At each end of its swing, a small actuator's shaft is stopped by a lever striking a fixed block. Design the lever. Datum: its front face on the shaft axis, z rearward, arm toward −y.
- Shaft: 5 g6, enters from the front, end at z = 7. A flat at y = 2 runs from z = 1 to the end.
- A clamp plate presses on that flat, drawn by two M2 screws at x = ±4.4, z = 2.35.
- A rubber bumper sits on the arm from z = 4.7 to 7.7: a 30° wedge from radius 5.2 to 10.6, walls 0.8.
- Blocks occupy z = 5.2 to 8.2 outside radius 4.6. Behind them the lever passes a 9.1 hole.
- A 3.47 stem enters from the rear, its collar seating at z = 14.3. Its flat, at y = 1.1, takes an M2 set screw at z = 9.3.
- Room: radius 11.4; a fixed boss ends at z = −0.5.
- Stop force 54 N at radius 7.9, with light blows.
- 20,000 yearly.

Jaw, arm, post and hub make a small, awkward shape that takes repeated blows. I mould it from 42CrMo4 powder, then ream the stem's bore, tap the threads and nickel-plate it.

The shaft's bore narrows to the stem's at z = 7, and that step rests on the shaft's end. That sets the lever's height without a gauge and keeps it 0.5 off the boss. The jaw's face lies 0.3 below the shaft's flat, so the plate bears on the flat alone and the screws' whole pull goes into the grip.

A wedge-shaped post, 2.9 high, fills the bumper. The 54 N acts about 1.75 above the post's root. The section there is 3.8 long and widens from 1.6 to 3.6, so its wide end bends to roughly 27 MPa.

The arm's corners reach radius 11.0, clear of the wall by 0.4. The hub is 8.4 across to pass the blocks and the hole, and ends in four flats 7 across. Jaw, hub and post have 0.6° of draft.

The part in FreeCAD (millimetres):

```python
"""Stopper lever."""

import FreeCAD as App
import Part
from FreeCAD import Vector
import math

MOULD_DRAFT = 0.6
LEAD_IN = 0.3
M2 = 2
SHAFT_R = 2.5  # the shaft is 5 g6
SHORT_END = 9
FLAT_Y = SHAFT_R - 0.5
RING_L = 16.5
LEVER_Z, CLAMP_H = 2, 4.7
LEVER_SEAT_Z, LEVER_BORE_R = SHORT_END - LEVER_Z, SHAFT_R + 0.02  # the floor of its bore stops on the end of the shaft
LEVER_L = RING_L - 0.2 - LEVER_Z
CLAMP_W, CLAMP_BACK, CLAMP_GAP = 12.4, 4.3, 0.3  # the gap stays open, so the clamp plate bears on the shaft's flat alone
CLAMP_SCREW_X = 4.4
ARM_W, ARM_Y = 5.4, 10.8
LEVER_HUB_R, WRENCH_AF, WRENCH_H = 4.2, 7, 3
LEVER_SET_Z = 9.3  # from the lever's front face
BUMPER_IN = 5.2
BUMPER_OUT = 10.6
BUMPER_ANGLE = 15
BUMPER_WALL = 0.8
POST_H = 2.9
POST_CORNER = 0.3
STEM_BORE_R = 1.75


def slope(height, angle):
    """How far a face that leans by the angle moves over the height."""
    return height * math.tan(math.radians(angle))


def outline(points, corner, z, inset=0):
    """A wire through counterclockwise points with rounded corners, moved inward by the inset."""
    points = [Vector(x, y, z) for x, y in points]
    arcs = []
    for i, p in enumerate(points):
        u = (points[i - 1] - p).normalize()
        v = (points[(i + 1) % len(points)] - p).normalize()
        half = u.getAngle(v) / 2
        reach = corner / math.tan(half)
        centre = p + (u + v).normalize() * (corner / math.sin(half))
        # an outer corner gets tighter, an inner one wider
        r = corner - inset if v.cross(u).z > 0 else corner + inset
        arcs.append(Part.Arc(*[centre + (q - centre).normalize() * r for q in (p + u * reach, p, p + v * reach)]))
    edges = []
    for arc, following in zip(arcs, arcs[1:] + arcs[:1]):
        edges.append(arc.toShape())
        edges.append(Part.LineSegment(arc.EndPoint, following.StartPoint).toShape())
    return Part.Wire(edges)


def drafted(points, corner, z_from, z_to, angle):
    """A prism that has the outline at z_from and narrows toward z_to."""
    inset = slope(abs(z_to - z_from), angle)
    return Part.makeLoft([outline(points, corner, z_from), outline(points, corner, z_to, inset)], True, True)


def wedge(inset):
    """The corners of the bumper's outline about -y, or those of the post inside it."""
    half = lambda y: slope(y, BUMPER_ANGLE) - inset / math.cos(math.radians(BUMPER_ANGLE))
    near, far = BUMPER_IN + inset, BUMPER_OUT - inset
    return [(-half(near), -near), (-half(far), -far), (half(far), -far), (half(near), -near)]


def lever_blank():
    """The stopper lever with the seat for the shaft, before the stem's bore and the threads."""
    x, arm_x, front = CLAMP_W / 2, ARM_W / 2, FLAT_Y - CLAMP_GAP
    jaw = [
        (x, front), (-x, front), (-x, -CLAMP_BACK), (-arm_x, -CLAMP_BACK),
        (-arm_x, -ARM_Y), (arm_x, -ARM_Y), (arm_x, -CLAMP_BACK), (x, -CLAMP_BACK),
    ]
    lever = drafted(jaw, 0.6, CLAMP_H, 0, MOULD_DRAFT)

    hub_h = LEVER_L - CLAMP_H
    hub = Part.makeCone(LEVER_HUB_R, LEVER_HUB_R - slope(hub_h, MOULD_DRAFT), hub_h, Vector(0, 0, CLAMP_H))
    wrench_z = LEVER_L - WRENCH_H
    flats = Part.makeCylinder(LEVER_HUB_R + 1, WRENCH_H + 1, Vector(0, 0, wrench_z))
    flats = flats.cut(Part.makeBox(WRENCH_AF, WRENCH_AF, WRENCH_H + 3, Vector(-WRENCH_AF / 2, -WRENCH_AF / 2, wrench_z - 1)))
    hub = hub.cut(flats)

    post = drafted(wedge(BUMPER_WALL), POST_CORNER, CLAMP_H, CLAMP_H + POST_H, MOULD_DRAFT)
    lever = lever.multiFuse([hub, post]).removeSplitter()

    lever = lever.cut(Part.makeCylinder(LEVER_BORE_R, LEVER_SEAT_Z))
    lever = lever.cut(Part.makeCone(LEVER_BORE_R + LEAD_IN, LEVER_BORE_R, LEAD_IN))
    stem_lead = Part.makeCone(STEM_BORE_R - 1, STEM_BORE_R + LEAD_IN, 1 + LEAD_IN, Vector(0, 0, LEVER_L - 1 - LEAD_IN))
    return lever.cut(stem_lead)


lever = lever_blank()
lever = lever.cut(Part.makeCylinder(STEM_BORE_R, LEVER_L + 2, Vector(0, 0, -1)))
for x in (-CLAMP_SCREW_X, CLAMP_SCREW_X):
    lever = lever.cut(Part.makeCylinder(M2 / 2, 2 * ARM_Y, Vector(x, -ARM_Y, CLAMP_H / 2), Vector(0, 1, 0)))
lever = lever.cut(Part.makeCylinder(M2 / 2, LEVER_HUB_R + 1, Vector(0, 0, LEVER_SET_Z), Vector(0, 1, 0)))

result = lever.removeSplitter()
Part.show(result)
```
